If a boat is rolled over by surf, its two battery packs must stay on their tray; together they weigh 10 kg, measure 230.2 mm across and 105 mm high, have edges rounded to 5 mm, lie centred at X 1,160, and are held at two places, X 1,130 and X 1,250, which makes 24 hold-downs a year. At each place the tray has an M4 thread on either side, 131.4 mm from the centreline, and between the two places a 36 mm long plug stands on top of each pack, centred at X 1,190, and must remain free to pull.

Inverted, the packs put 98 × 90 / 120 = 74 N on the aft hold-down, which is nearer to their middle. A strip bent to a hat over both packs carries that to the two threads, and takes one blank and four bends.

I choose 5052 sheet, 2 mm thick and 30 mm wide. Spread over the 231 mm top, 74 N gives 74 × 231 / 8 = 2,137 N mm, or 107 MPa in a section of 20 mm³. The sheet yields at about 190 MPa, so some shock is covered.

Inside, the hat is 230.8 mm wide, which leaves 0.3 mm on each side, and 105 mm high, the same as the packs, so it touches them but does not clamp them. Bends that are a few tenths of a millimetre out can leave that much play, which does not let the packs off the tray. The inside bend radius of 2 mm is smaller than the packs' rounded edges, so the corners do not foul. At 30 mm wide, the strips leave 90 mm between them for the plugs.

CAD program (CadQuery, mm):

```python
"""Battery strap. Its own middle is at x = 0, which goes to X 1,130 or X 1,250 in the boat; y = 0 is the centreline, and z = 0 the top of the tray."""

import cadquery as cq

TRAY_T = 2
BATTERY = (300, 115, 105)
STRAP_W = 30
BATTERY_PLAY = 0.2
CLEARANCE = {3: 3.4, 4: 4.5, 5: 5.5, 6: 6.6, 8: 9}


def both_hands(points):
    return [*points, *((-x, y, *rest) for x, y, *rest in reversed(points) if x)]


STRAP_HALF = BATTERY[1] + 2 * BATTERY_PLAY
STRAP_FEET = [(0, STRAP_HALF + 16), (0, -STRAP_HALF - 16)]
STRAP_SECTION = both_hands([
    (-STRAP_HALF, BATTERY[2]),
    (-STRAP_HALF, 0),
    (-STRAP_HALF - 26, 0),
    (-STRAP_HALF - 26, TRAY_T),
    (-STRAP_HALF - TRAY_T, TRAY_T),
    (-STRAP_HALF - TRAY_T, BATTERY[2] + TRAY_T),
])


def bend_edges(body, inside):
    """The sharp edges on the inside or the outside of the four bends."""
    low, high = TRAY_T / 2, BATTERY[2] + TRAY_T / 2
    return body.edges("|X").filter(
        lambda e: abs(e.Center().y) < STRAP_HALF + 1.5 * TRAY_T
        and (low < e.Center().z < high) == inside
    )


# Sheet bent with an inside radius of one thickness
strap = cq.Workplane("YZ").polyline(STRAP_SECTION).close().extrude(STRAP_W / 2, both=True)
strap = bend_edges(strap, inside=True).fillet(TRAY_T)
strap = bend_edges(strap, inside=False).fillet(2 * TRAY_T)

holes = cq.Workplane("XY").pushPoints(STRAP_FEET).circle(CLEARANCE[4] / 2).extrude(TRAY_T)

result = strap.cut(holes)
```
